- The cover of a colour lamp under a quadcopter. It should blend sixteen separate diodes into one glowing spot, seen from below and from the side.
- It lies on the diode side of a 58 mm square board with 4 mm corners. Four M3 screws with 5.7 mm heads go through cover and board, on a 50 mm square.
- The board's diode side is 24.7 mm above the ground, and 15 mm must stay free under the cover.
- Hard landings, stones and grass; -5 to 50 °C, and warmer at the lamp.
- Yearly need: 1,000.

Ground clearance leaves 9.7 mm for the cover, and I use 9. The diodes need distance to blend, so the dome takes the full height and leaves 7.8 mm inside. It is 52 mm across, which leaves 3 mm of flange at the middle of each side. The radius between dome and flange takes 0.5 mm of that, and stays 6 mm clear of the screw heads in the corners.

Opal polycarbonate scatters the light and takes knocks from stones. The wall is 1.2 mm throughout, flange and dome alike, so that the moulding fills and cools evenly and glows evenly too. The dome's side leans by 3° for release, and a 6 mm radius at its lower edge sends light sideways and slides over grass. Where the dome meets the flange, a 0.6 mm radius runs all round, half the wall, because polycarbonate cracks from a sharp corner there when a stone hits the dome.

The flange covers the whole board and has four 3.4 mm holes, so the same screws hold cover and board. It is injection moulded and gated at the flange, where the mark doesn't show in the light.

The model, in CadQuery:

```python
"""Lamp diffuser. The flange lies on the board's diode side at z = 0; the dome points up here, and down under the quadcopter."""

import math
import cadquery as cq

STACK_PITCH = 50  # square of the four screws
STACK = [(a * STACK_PITCH / 2, b * STACK_PITCH / 2) for a, b in ((1, 1), (-1, 1), (-1, -1), (1, -1))]
DRAFT = 1.5
LAMP_W = 58
LAMP_CORNER = 4
DIFFUSER_WALL = 1.2
DIFFUSER_D = 52
DIFFUSER_H = 9
DIFFUSER_EDGE = 6
DIFFUSER_BLEND = DIFFUSER_WALL / 2  # between dome and flange, where a sharp corner would crack
COVER_HOLE = 3.4
LEAN = math.tan(math.radians(DRAFT))


def diffuser_dome(inset):
    """The dome's outside, or the room in it."""
    radius, height = DIFFUSER_D / 2 - inset, DIFFUSER_H - inset
    cone = cq.Solid.makeCone(radius, radius - 2 * LEAN * height, height)
    return cq.Workplane(obj=cone).faces(">Z").edges().fillet(DIFFUSER_EDGE - inset)


result = (
    cq.Workplane("XY")
    .box(LAMP_W, LAMP_W, DIFFUSER_WALL, centered=(True, True, False))
    .edges("|Z")
    .fillet(LAMP_CORNER)
    .union(diffuser_dome(0))
    .edges("%CIRCLE")
    .filter(lambda e: e.radius() > LAMP_CORNER + 0.1 and abs(e.Center().z - DIFFUSER_WALL) < 0.1)
    .fillet(DIFFUSER_BLEND)
    .cut(diffuser_dome(DIFFUSER_WALL))
    .pushPoints(STACK)
    .circle(COVER_HOLE / 2)
    .cutBlind(DIFFUSER_WALL)
)
```
